Close the battery case of a small toy quadcopter so that a child can't open it, and hold its plug; we need 100,000 a year. With x from the centreline, y aft and z up from the ground, the PP case is an open tub with 0.7 mm walls, 24 mm wide at y −10.5 and 22.2 mm at y 50. Its sprung end latches need 3.2 mm free. Ledges 0.3 mm wide run along both sides at z 12.2, from y 0 to 6 and from 31.5 to the lid's rear edge; firm stops stand at z 11.9. Both sides have 4.5 mm notches, at y −5 (open from z 8) and y 18 (from z 10), and slits flank the latches from z 6. The cell is 20 mm wide with its top at z 10.5, runs from y −6.3 to 30.7, and needs air. A foam pad, 10 mm wide, 18 mm long and 2 mm thick, lies on its middle and is squeezed by the lid. Behind the cell the case's floor has three 1.2 mm slots, at x −6, −3 and 0, from y 34 to 45. The plug, 3.3 x 4.7 mm and keyed inboard, rises at (5.5, 43.4); its ears end at z 11.9 and pull up with about 5 N at unplugging.

A lid that can't be opened, at this volume, means welding, so I mould it in PP like the case. The plate is 0.75 mm thick. Its edge overlaps the ledges by 0.3 mm, and an ultrasonic horn drives it 0.3 mm down into them until it meets the stops.

The case's openings would still let something poke the cell. A skirt down to z 2.5 covers the front notches and the front latch's slits. If it ended at z 6.5, the 0.5 mm left open below it would let in a paper clip held aslant, and the cell lies just behind. At z 2.5 a clip that slopes under the skirt meets the case's floor before the cell. Two tongues fill the rear notches with 0.15 mm of play, which also locates the lid, and they stay 0.5 mm off the cell.

The plug passes a close hole, and the lid lies on its ears. A rib under the rear edge, 6.9 mm deep and 0.8 mm thick, carries the pull to both sides. If it took all 5 N alone it would see about 3 MPa. For the pull 3 mm would do, at about 16 MPa, but that rib would end at z 8.9 and leave the rear latch's slits open below it, and a straightened paper clip could reach the cell 19 mm in. Even at z 6.5 a clip held aslant would pass under it to the cell. The rib goes down to z 5, where such a clip meets the case's floor first.

Air passes through eleven slots of 0.6 mm, too narrow for a paper clip. Slots of 1.2 mm would keep out a finger but let in a clip, and eight of them lie right over the soft cell, which is only 1.4 mm below the plate. Through the other three a clip held aslant would reach the cell's end. Through the three in the case's floor, which are still 1.2 mm wide, it does. I've therefore asked the case's designer to narrow them to 0.6 mm as well, and that must be done before the case is made. The narrow slots have half the opening of the wide ones, so the cell's temperature has to be measured in flight.

The model, in FreeCAD:

```python
"""Battery lid."""

import math

import FreeCAD as App
import Part
from FreeCAD import Vector

THIN = 0.7  # PP pieces
DRAFT = 1.0
RIB_DRAFT = 0.6  # ribs, posts and bores
SHUT_OFF = 3.0  # edges of notches and windows, along which the mould's halves shut on each other
GAP = 0.15  # between mouldings that key into each other
BELLY = 16
VENT_W = 0.6  # too narrow for a paper clip
CASE_SIDE, CASE_BOTTOM = [(12, -10.5), (11.1, 50)], 0.8
CASE_NOTCHES, NOTCH_W = [(-5, 8), (18, 10)], 4.5
CASE_VENTS = [-6, -3, 0]
CASE_VENT_Y = (34, 45)
CELL = (20, 37, 9)
CELL_Z = CASE_BOTTOM + THIN
LID_Z = CELL_Z + CELL[2] + 1.4
LID_T = 0.75
LID_BAY = 3.2
SKIRT_Z = 2.5  # so low that a paper clip can't slope under it to the cell
CELL_PLAY, LID_TONGUE_INSET = 0.5, 0.2  # the lid's tongues stand this far off the cell, and this far behind the case's outside
WELD_SHEAR = 0.3
LID_RIB_H, LID_RIB_T = 6.9, 0.8  # under the lid's rear edge; its depth keeps a paper clip from the cell
LID_SLOTS, LID_SLOT_Y = (-8.7, -6.3, 6.3, 8.7), ((0.5, 13.5), (15.5, 29.5))  # beside the cell's pad
POWER_AT = (5.5, 43.4)
POWER_PLUG = (3.3, 4.7, 8)


def tan(degrees):
    return math.tan(math.radians(degrees))


def mirrored(points):
    """A right half outline, closed by its left half."""
    return [*points, *((-x, y) for x, y in reversed(points) if x)]


def outline(corners, inset=0.0):
    """The corners of a counterclockwise polygon, moved inward by inset."""
    corners, points = [Vector(x, y, 0) for x, y in corners], []
    for before, here, after in zip([corners[-1], *corners], corners, [*corners[1:], corners[0]]):
        a, b = (Vector(p.y - q.y, q.x - p.x, 0).normalize() for p, q in ((before, here), (here, after)))
        points.append(here + (a + b) * (inset / (1 + a.dot(b))))
    return points


def rectangle(x0, x1, y0, y1):
    return [(x0, y0), (x1, y0), (x1, y1), (x0, y1)]


def block(x0, x1, y0, y1, z0, z1):
    return Part.makeBox(x1 - x0, y1 - y0, z1 - z0, Vector(x0, y0, z0))


def drafted(corners, z0, z1, level, angle=DRAFT, inset=0.0):
    """A prism from z0 to z1 that has the outline at level, and narrows upward by angle."""
    wires = []
    for z in (z0, z1):
        points = [Vector(p.x, p.y, z) for p in outline(corners, inset + (z - level) * tan(angle))]
        wires.append(Part.makePolygon([*points, points[0]]))
    return Part.makeLoft(wires, True, True)


CASE_ENDS = [(y, way) for (_, y), way in zip(CASE_SIDE, (-1, 1))]  # each end, and the way out of it


def half_case(y):
    (x0, y0), (x1, y1) = CASE_SIDE
    return x0 + (x1 - x0) * (y - y0) / (y1 - y0)


def case_tub(inset=0.0, top=BELLY):
    """The case's tapered inside or outside; its rounded corners and bottom edge lie clear of the lid"""
    return drafted(mirrored(CASE_SIDE), CASE_BOTTOM + inset, top, BELLY, -DRAFT, inset)


def case_notch(y, bottom, inset=0.0):
    low, high = (NOTCH_W / 2 + (z - bottom - NOTCH_W / 2) * tan(SHUT_OFF) for z in (bottom, BELLY + 4))
    side = outline([(y - low, bottom), (y + low, bottom), (y + high, BELLY + 4), (y - high, BELLY + 4)], inset)
    points = [Vector(-15, p.x, p.y) for p in side]
    notch = Part.Face(Part.makePolygon([*points, points[0]])).extrude(Vector(30, 0, 0))
    edges = [e for e in notch.Edges if e.BoundBox.XLength > 1 and e.BoundBox.ZMax < bottom + inset + 0.01]
    return notch.makeFillet(low - 0.1 - inset, edges)


def pack_vents():
    """Slots through case and lid, behind the cell"""
    return [block(x - VENT_W / 2, x + VENT_W / 2, *CASE_VENT_Y, 0, BELLY) for x in CASE_VENTS]


def make_battery_lid():
    """Shuts the cell in and traps the plug. Its skirt covers the front notches and the front latch's slits; its tongues close the rear notches and locate it"""
    front, rear = (y - way * LID_BAY for y, way in CASE_ENDS)
    (front_notch, _), rear_notch = CASE_NOTCHES
    cover = NOTCH_W / 2 + 1
    plate = block(-20, 20, front, rear, LID_Z, LID_Z + LID_T)

    skirt = drafted(rectangle(-20, 20, front + 0.1, front_notch + cover), SKIRT_Z, LID_Z, LID_Z, -RIB_DRAFT)
    inside = [(half_case(front) - 2 * THIN - 0.2, front + 0.15 + THIN), (half_case(rear) - 2 * THIN - 0.15, rear)]
    skirt = skirt.cut(drafted(mirrored(inside), SKIRT_Z - 1, LID_Z, SKIRT_Z, RIB_DRAFT))
    lid = plate.fuse(skirt).common(case_tub(THIN))

    room = CELL[0] / 2 + CELL_PLAY
    tongues = case_notch(*rear_notch, GAP).common(case_tub(LID_TONGUE_INSET, LID_Z + LID_T))
    tongues = tongues.cut(drafted(rectangle(-room, room, front, rear), 0, BELLY, LID_Z, RIB_DRAFT))

    # rib that carries the plug's pull to both welds, and screens the cell from the rear latch's slits
    rib = drafted(rectangle(-20, 20, rear - LID_RIB_T, rear), LID_Z - LID_RIB_H, LID_Z, LID_Z, -RIB_DRAFT)
    rib = rib.common(case_tub(THIN + WELD_SHEAR + GAP))
    lid = lid.fuse([tongues, rib]).removeSplitter()

    (x, y), w, l = POWER_AT, POWER_PLUG[0] / 2 + 0.1, POWER_PLUG[1] / 2 + 0.1
    openings = [
        block(x - w, x + w, y - l, y + l, LID_Z - 1, BELLY),
        block(x - w - 0.5, x, y - 0.85, y + 0.85, LID_Z - 1, BELLY),  # for the plug's key
    ]
    openings += pack_vents()
    openings += [block(x - VENT_W / 2, x + VENT_W / 2, *ends, LID_Z - 1, BELLY) for x in LID_SLOTS for ends in LID_SLOT_Y]
    return lid.cut(openings).removeSplitter()


result = make_battery_lid()
Part.show(result)
```
